- Pivot for hydraulic cylinders on a demolition arm, where a sheet guard also rides on the pin.
- From the middle outward, on each side: a bronze bush, 40 mm bore, to 25 mm; a steel lug bored 40 mm, from 25.5 to 90 mm; the guard's ear, from 91 to 95 mm.
- Standard slit sleeves lock the pin in the lugs. Each reaches 13 mm inward from a rim at 95.5 mm. Inside it is conical, from 31.2 mm at the rim to 36.6 mm. An M16 bolt draws it in.
- Cylinder force 90 kN pushing and 62 kN pulling, with shocks from a breaker.
- Lugs wear in rental use; the pin must be tightened again, not replaced.
- 300 a year.

The sleeves take up wear only if the pin carries matching cones. Each end tapers from 37.4 to 33 mm over 10.5 mm. What stops a sleeve is the guard's ear: from 95.5 mm, the rim would meet it after 0.5 mm. That widens the sleeve by 0.5 × 5 / 12 = 0.21 mm, of which 0.06 mm closes the play, so only 0.15 mm of wear would be taken up before the rims press on the guard. The cones therefore hold a new sleeve with its rim at 96.5 mm, 1 mm further out than the brief has it. The sleeve then has 1.5 mm to go, enough for 0.56 mm of wear. The pin is 184 mm long and stops 4.5 mm inside a new sleeve's rim, because the sleeve's outer 3 mm aren't slit and can't widen: drawn right in, they just reach the pin's end.

Two things are asked of the neighbours' designers. The holes in the guard's ears must be 41 mm instead of 40.3 mm, or the sleeve, widened to 40.6 mm, would seize in them. The arm must leave sleeves and bolts 1 mm more room on each side.
 Both ends are tapped M16, 32 mm deep, so either side can be tightened.

Between the cones runs a 160 mm journal of 39.94 mm. The bush loads it with 90,000 / (40 × 50) = 45 MPa, so it is induction hardened and ground.

If each lug is taken to carry at its middle, the pin bends to about 330 MPa, nearly the yield of structural steel before any shock. Hence 42CrMo4. The shape is round throughout, and the turning leaves only the journal to grind.

The part in build123d (millimetres):

```python
"""Long arm pin."""

import math
from collections import namedtuple
from build123d import *

PIN_D = 40
PIN_PLAY = 0.06
CONE_LENGTH, CONE_DROP, JOURNAL_END = 12, 5, 16.3  # in this length the cone loses so much diameter; the journal ends so far inside a new sleeve's rim
CONE_START, PIN_END = 15, 4.5  # also from that rim; the pin's end stays out of the sleeve's outer 3 mm, which aren't slit
RIM_GAP = 1.5  # a new sleeve's rim stands off the guard's ear, and can be drawn in so far as the lugs wear
PIN_THREAD = (16, 32)
GUARD_OUT = 95
PITCH = {3: 0.5, 4: 0.7, 5: 0.8, 6: 1, 8: 1.25, 10: 1.5, 12: 1.75, 16: 2, 20: 2.5, 24: 1.5}  # coarse, but for M24
Round = namedtuple("Round", "x y r")  # an outline runs round this circle; r < 0 where it is hollow


def turn(point, degrees):
    c, s = math.cos(math.radians(degrees)), math.sin(math.radians(degrees))
    return (point[0] * c - point[1] * s, point[0] * s + point[1] * c)


def reach(origin, point, degrees=0):
    """Where a point of a link lies, if the link stands at origin and is turned by degrees."""
    return tuple(a + b for a, b in zip(origin, turn(point, degrees)))


def heading(a, b):
    return math.degrees(math.atan2(b[1] - a[1], b[0] - a[0]))


def outline(corners, inside=()):
    """A face through corners, anticlockwise: (x, y), (x, y, fillet) or Round(x, y, r); inside: its openings."""
    radii = [c.r if isinstance(c, Round) else 0 for c in corners]
    ways = [
        heading(a, b) - math.degrees(math.asin((rb - ra) / math.dist(a[:2], b[:2])))
        for a, b, ra, rb in zip(corners, corners[1:] + corners[:1], radii, radii[1:] + radii[:1])
    ]
    bends = []
    for corner, r, before, after in zip(corners, radii, ways[-1:] + ways, ways):
        centre, sweep = corner[:2], (after - before + 180) % 360 - 180
        if r:
            sweep = (after - before) % 360 - (360 if r < 0 else 0)
        elif len(corner) > 2:
            r = math.copysign(corner[2], sweep)
            centre = reach(centre, (-r * math.tan(math.radians(sweep / 2)), r), before)
        bends.append([reach(centre, (0, -r), before + sweep * k / 2) for k in range(3)])
    edges = []
    for bend, following in zip(bends, bends[1:] + bends[:1]):
        if math.dist(bend[0], bend[2]) > 1e-6:
            edges.append(Edge.make_three_point_arc(*bend))
        if math.dist(bend[2], following[0]) > 1e-6:
            edges.append(Edge.make_line(bend[2], following[0]))
    face = Face(Wire(edges), [f.outer_wire() for f in inside])
    return face if face.normal_at().Z > 0 else -face


def profile(corners):
    """Half section of a round piece, as (radius, z) corners."""
    return Plane.XZ * outline(corners)


def rod(start, end, d):
    way = Vector(end) - Vector(start)
    return Solid.make_cylinder(d / 2, way.length, Plane(start, z_dir=way))


def drilled(start, way, d, depth):
    """A blind hole with the drill's point."""
    cone = profile([(0, 0), (d / 2, 0), (d / 2, depth), (0, depth + 0.3 * d)])
    return Plane(start, z_dir=way) * Solid.revolve(cone, 360, Axis.Z)


def tapped(start, way, d, depth):
    """A blind thread, with the core hole that runs on under it."""
    return [rod(start, Vector(start) + Vector(way) * depth, d), drilled(start, way, d - PITCH[d], depth + 3 * PITCH[d])]


def cone_r(depth, d):
    """Radius of an expanding pin's cone, this far inside its sleeve's rim."""
    return (d - 8 + CONE_DROP * (depth - 2) / CONE_LENGTH) / 2


def coned_pin(half, d):
    """Both ends are cones, on which the end bolts draw the sleeves."""
    ends = [((d - PIN_PLAY) / 2, half - JOURNAL_END), *((cone_r(depth, d), half - depth) for depth in (CONE_START, PIN_END))]
    with BuildPart() as p:
        revolve(profile([(0, PIN_END - half), *[(r, -z) for r, z in ends[::-1]], *ends, (0, half - PIN_END)]))
    return p.part


half = GUARD_OUT + RIM_GAP

with BuildPart() as p:
    add(coned_pin(half, PIN_D))
    for way in (1, -1):
        add(tapped((0, 0, way * (half - PIN_END)), (0, 0, -way), *PIN_THREAD), mode=Mode.SUBTRACT)

result = p.part
```
